Four of these carry a slide's carriage on a rail, each with its own loop of 2 mm balls; 6,000 a year. Measure from the rail's centre plane and from the carriage's flat underside. The rail is 10 wide, with its top 4.3 down. The loaded balls' centres are 5.1 out and 6 down, and they return on a parallel track 3.4 farther out, in a plastic tray that forms the channel's floor and outer wall.

The carriage offers two M2.5 screws of class 12.9, 10 apart and 8 out, and a keyway 0.8 deep that starts 2.8 out. Side thrust goes into its outer wall, 5.5 out, on the front pair, and into two set screws, 14 apart, 10.5 out and 1.6 down, on the rear pair, whose keyway is 0.25 wider. A 2.02 mm dowel, 8.55 out at mid-length, reaches 4.8 down and can close a filling hole. In a jam a block can see 660 N outward with 335 N up or down. Each has 26 mm of length.

A roof, an island for the balls to circle and a groove in one small hard part would be slow to mill. At 6,000 a year it is metal injection moulded in stainless 420, then tapped, hardened and ground on seat, tongue and groove.

The straight race is 18.6 long and the turns have a 1.7 radius, so 23 balls fill the loop with 1.2 mm to spare. The block is 24 mm long.

The groove is a gothic arch of 1.06 radius, touching each ball at 45° above and below, so it carries both the outward and the vertical load. At that angle 335 N of vertical load also wedges the blocks on both sides outward by as much; with 325 N of side load that makes the 660 N. It opens by 0.1 over the last 1.5 mm at each end, so a ball takes up its load gradually. A round root behind the contacts holds grease.

A tongue 0.7 high takes the side thrust on the front pair, the block's back on the rear; the two screws resist tipping. About the seat's outer edge, 2.2 beyond the screws in front, where the carriage's edge is broken by 0.3, 660 N at 6.4 and 335 N at 5.1 pull 1.35 kN on each screw, against about 2.4 kN of preload. Balls go in through a 2.2 mm hole, which the dowel then fills.

CAD program (FreeCAD, mm):

```python
"""Raceway block. The balls thrust a front block's tongue against the carriage's datum, and a rear block against its adjusting screws; two screws take the tipping.
The circuit is filled through the hole in the middle, which the carriage's dowel then shuts.
x runs along the rail from the block's middle, y (u in the names) out from the rail's centre plane, and z up; the carriage's underside is at z = 33."""

import math
import FreeCAD as App
import Part
from FreeCAD import Vector

edge_break = 0.3
ball_d, ball_u, ball_z = 2, 5.1, 27
groove_r, flank_to = 1.06, 57  # gothic arch, four contacts at 45 degrees; each flank runs out on a tangent
race_l = 18.6
turn_r = 1.7
channel_play = 0.1
arch_shift = (groove_r - ball_d / 2) * math.sqrt(0.5)
turn_u = ball_u + turn_r
channel_r = turn_r + ball_d / 2 + channel_play
island_r = turn_r - ball_d / 2 - channel_play
channel_roof = ball_z + ball_d / 2 + channel_play
plate_z = 33
block_screw_x = 5
block_screw_u = 8
block_pin_u = 8.55
datum_u = 5.5
lug_l, lug_slope, lug_z = 20.6, 1.4, 30
block_face_u, block_bottom, block_thread_l, cove_r = 5.3, 25.3, 3.2, 0.5
root_r, root_u = 0.6, 6.2  # the round root of the groove, which holds grease
crown, crown_l = 0.1, 1.5  # the groove opens toward both ends, so that a ball takes its load gradually
tongue_u, tongue_h, tongue_lead, corbel_z = 4.6, 0.7, 0.1, 31
fill_d, chute_w = 2.2, 2.4
cover_w = 21
absorber_pitch = 1
nose_pitch = 0.75
THREAD = {2: (0.4, 1.6), 2.5: (0.45, 2.05), 3: (0.5, 2.5), 4: (0.7, 3.3), 5: (0.8, 4.2), 6: (nose_pitch, 5.2), 8: (absorber_pitch, 7)}
DOWN = Vector(0, 0, -1)


def tan(degrees):
    return math.tan(math.radians(degrees))


def both_sides(half):
    """A closed outline from its right half."""
    return [*half, *[(-a, b) for a, b in reversed(half)]]


def prism(points, direction):
    """A straight-edged outline, extruded."""
    return Part.Face(Part.makePolygon(points + points[:1])).extrude(direction)


def slot(r, z, height):
    """A round-ended bar along the ball circuit."""
    x = race_l / 2
    front, back = turn_u - r, turn_u + r
    outline = Part.Wire([
        Part.LineSegment(Vector(-x, front, z), Vector(x, front, z)).toShape(),
        Part.Arc(Vector(x, front, z), Vector(x + r, turn_u, z), Vector(x, back, z)).toShape(),
        Part.LineSegment(Vector(x, back, z), Vector(-x, back, z)).toShape(),
        Part.Arc(Vector(-x, back, z), Vector(-x - r, turn_u, z), Vector(-x, front, z)).toShape(),
    ])
    return Part.Face(outline).extrude(Vector(0, 0, height))


def sink(shape, at, d, depth, lead_in=0):
    """A round hole down from a point."""
    shape = shape.cut(Part.makeCylinder(d / 2, depth, at, DOWN))
    if lead_in:
        shape = shape.cut(Part.makeCone(d / 2 + lead_in, d / 2, lead_in, at, DOWN))
    return shape


def drill_depth(d, length):
    """How deep the core hole under a blind thread goes."""
    return round(length + 1.6 * THREAD[d][0] + 0.05, 1)


def tapped(shape, at, d, length):
    """A blind thread and its core hole down from a point."""
    shape = sink(shape, at, d, length)
    return sink(shape, at, THREAD[d][1], drill_depth(d, length))


def flank(degrees, grow=0):
    """Depth and height, from the balls' centre, of a point on a groove's upper flank."""
    r, angle = groove_r + grow, math.radians(degrees)
    return r * math.cos(angle) - arch_shift, r * math.sin(angle) - arch_shift


def gothic_arch(x, grow=0):
    """The outline of the ball groove at x."""
    edge = flank(flank_to, grow)
    mouth = (-channel_play, edge[1] + (edge[0] + channel_play) / tan(flank_to))
    apex = flank(math.degrees(math.asin(arch_shift / (groove_r + grow))), grow)
    upper, lower = ([Vector(x, ball_u + depth, ball_z + way * height) for depth, height in (apex, flank(45, grow), edge, mouth)] for way in (1, -1))
    return Part.Wire([
        Part.Arc(*upper[:3]).toShape(),
        Part.LineSegment(upper[2], upper[3]).toShape(),
        Part.LineSegment(upper[3], lower[3]).toShape(),
        Part.LineSegment(lower[3], lower[2]).toShape(),
        Part.Arc(lower[2], lower[1], lower[0]).toShape(),
    ])


def lug_outline(y):
    foot = lug_l / 2 - lug_slope
    return [Vector(x, y, z) for x, z in both_sides([(foot, lug_z), (foot + lug_slope, plate_z)])]


def block_groove():
    """The raceway, straight in the middle and opening toward both ends."""
    straight = race_l / 2 - crown_l
    middle = Part.Face(gothic_arch(-straight)).extrude(Vector(2 * straight, 0, 0))
    ends = [Part.makeLoft([gothic_arch(end * straight), gothic_arch(end * race_l / 2, crown)], True, True) for end in (1, -1)]
    return middle.fuse(ends)


def block_blank():
    """A raceway block before its holes. The balls circle the island under its roof."""
    roof_r, back_u, top = channel_r - channel_play, turn_u + island_r, plate_z + tongue_h
    roof = slot(roof_r, channel_roof, top - channel_roof)
    # the seat, and the tongue on its corbel over the rail
    profile = [(block_face_u, channel_roof), (cover_w, channel_roof), (cover_w, plate_z), (datum_u, plate_z), (datum_u, top - tongue_lead),
               (datum_u - tongue_lead, top), (tongue_u, top), (tongue_u, corbel_z + block_face_u - tongue_u), (block_face_u, corbel_z)]
    roof = roof.common(prism([Vector(-race_l, u, z) for u, z in profile], Vector(2 * race_l, 0, 0)))
    lug = prism(lug_outline(turn_u), Vector(0, cover_w / 2 - turn_u, 0))
    island_h = channel_roof - block_bottom
    island = slot(island_r, block_bottom, island_h).fuse(
        Part.makeBox(race_l, turn_u - block_face_u, island_h, Vector(-race_l / 2, block_face_u, block_bottom))).removeSplitter()
    # cove behind the island
    x, c = -race_l / 2, cove_r * math.sqrt(0.5)
    corner = Vector(x, back_u, channel_roof)
    low = Vector(x, back_u, channel_roof - cove_r)
    out = Vector(x, back_u + cove_r, channel_roof)
    cove = Part.Face(Part.Wire([
        Part.LineSegment(corner, low).toShape(),
        Part.Arc(low, Vector(x, back_u + cove_r - c, channel_roof - cove_r + c), out).toShape(),
        Part.LineSegment(out, corner).toShape(),
    ])).extrude(Vector(race_l, 0, 0))
    block = roof.fuse([lug, island, cove]).removeSplitter()
    block = block.cut(block_groove())
    block = block.cut(Part.makeCylinder(root_r, race_l, Vector(-race_l / 2, root_u - root_r, ball_z), Vector(1, 0, 0)))
    # chute from the filling hole to the return track
    return block.cut(Part.makeBox(chute_w, cover_w / 2 - back_u, lug_z - ball_z, Vector(-chute_w / 2, back_u, ball_z)))


block = block_blank()
for way in (-1, 1):
    block = tapped(block, Vector(way * block_screw_x, block_screw_u, plate_z), 2.5, block_thread_l)
block = sink(block, Vector(0, block_pin_u, plate_z), fill_d, plate_z - lug_z, edge_break)

result = block
Part.show(result)
```
